When a locker door is pushed shut, this catch on its back enters a lock, lifts the sprung claw and is then held by it. From the door plate's back face and the robot's middle plane, the claw hooks between 18 and 26 mm behind the plate, in a slot of the lock that is 22 mm high, ends 42 mm behind the plate and runs from 17.5 to 25.5 mm from the middle, and reaches to 5.3 mm from the door's mid-height, from above on the rear doors and from below on the front doors, which lie on the other side of the middle plane; the window before the lock, in a sheet that stands 4.2 mm behind the plate, runs from 13 to 30.6 mm from the middle and is 62 mm high, and M4 screws come through the plate 35 and 46 mm from the middle. A locked door must resist a 250 N pull, outdoors, and 240 are needed a year.

The claw works beside the screws, so the catch is an angle: a foot flat on the door and a blade that stands off it. Both come from one 3.04 mm strip, 20 mm wide, laser-cut and bent once with a 6 mm inner radius.

The blade has a ramp and a notch 5.5 mm deep on both edges, so the blank may be bent either way. The claw only ever meets one edge: on a front door the catch is turned over, and its claw comes from below, so a single notch would also fit all doors. Nine millimetres of steel remain between the notches. The ramp begins 6 mm wide and lifts the claw as the door closes.

The pull acts 13.5 mm from the nearer screw. At that screw's hole, 250 x 13.5 N mm on 16 x 3.04 mm gives 137 MPa, against 355 for this steel. The foot itself is tapped, which saves nuts inside the locker. Zinc plating protects it.

The model, in OpenSCAD:

```openscad
// Striker. The claw rides over its ramp and drops into its notch; both edges are alike, so the blank may be bent either way.
//
// Drawn in place on a rear door: the door plate's back face is at x = 291.24, with the lock toward smaller x; y = 0 is the robot's middle plane, and z = 0 the door's mid-height.

$fn = 96;

T_PLATE = 3.04;
T_HEAVY = 4.76;
WALL = 4;
HALF_W = 300;
eps = 0.01;

LINER_FACE = HALF_W - WALL;
LINER_BACK = LINER_FACE - T_HEAVY;
STRIKER_Y = 20;
BOLT_X = [265.2, 273];
STRIKER_HALF = 10;
STRIKER_BEND = 6;
STRIKER_FOOT = 53;
STRIKER_HOLES = [35, 46];

half = STRIKER_HALF;
back = LINER_BACK - T_PLATE - STRIKER_BEND - 1;
notch = [BOLT_X[0] - 0.3, BOLT_X[1] + 1];

function arc(centre, r, from, to, steps = $fn / 4) =
    [for (i = [0:steps])
        let (a = from + (to - from) * i / steps)
        centre + r * [cos(a), sin(a)]];

// The section of bent sheet.
module bent() {
    outer = STRIKER_BEND + T_PLATE;
    centre = [LINER_BACK - outer, STRIKER_Y + outer];
    polygon(concat(
        [[back, STRIKER_Y]],
        arc(centre, outer, -90, 0),
        [[LINER_BACK, STRIKER_FOOT], [LINER_BACK - T_PLATE, STRIKER_FOOT]],
        arc(centre, STRIKER_BEND, 0, -90),
        [[back, STRIKER_Y + T_PLATE]]
    ));
}

// An outline from its upper half.
module symmetric(points) {
    polygon(concat(
        points,
        [for (i = [len(points) - 1:-1:0]) [points[i][0], -points[i][1]]]
    ));
}

module holes(places, d, depth) {
    for (y = places)
        translate([LINER_FACE - depth - eps, y, 0])
            rotate([0, 90, 0])
                cylinder(d = d, h = depth + 2 * eps);
}

difference() {
    union() {
        translate([0, 0, -half])
            linear_extrude(2 * half)
                bent();

        translate([0, STRIKER_Y + T_PLATE, 0])
            rotate([90, 0, 0])
                linear_extrude(T_PLATE)
                    symmetric([
                        [back + eps, half],
                        [notch[1], half],
                        [notch[1], 4.5],
                        [notch[0], 4.5],
                        [notch[0], half],
                        [notch[0] - 2, half],
                        [notch[0] - 12, 3]
                    ]);
    }
    holes(STRIKER_HOLES, 4, T_HEAVY + T_PLATE);
}
```
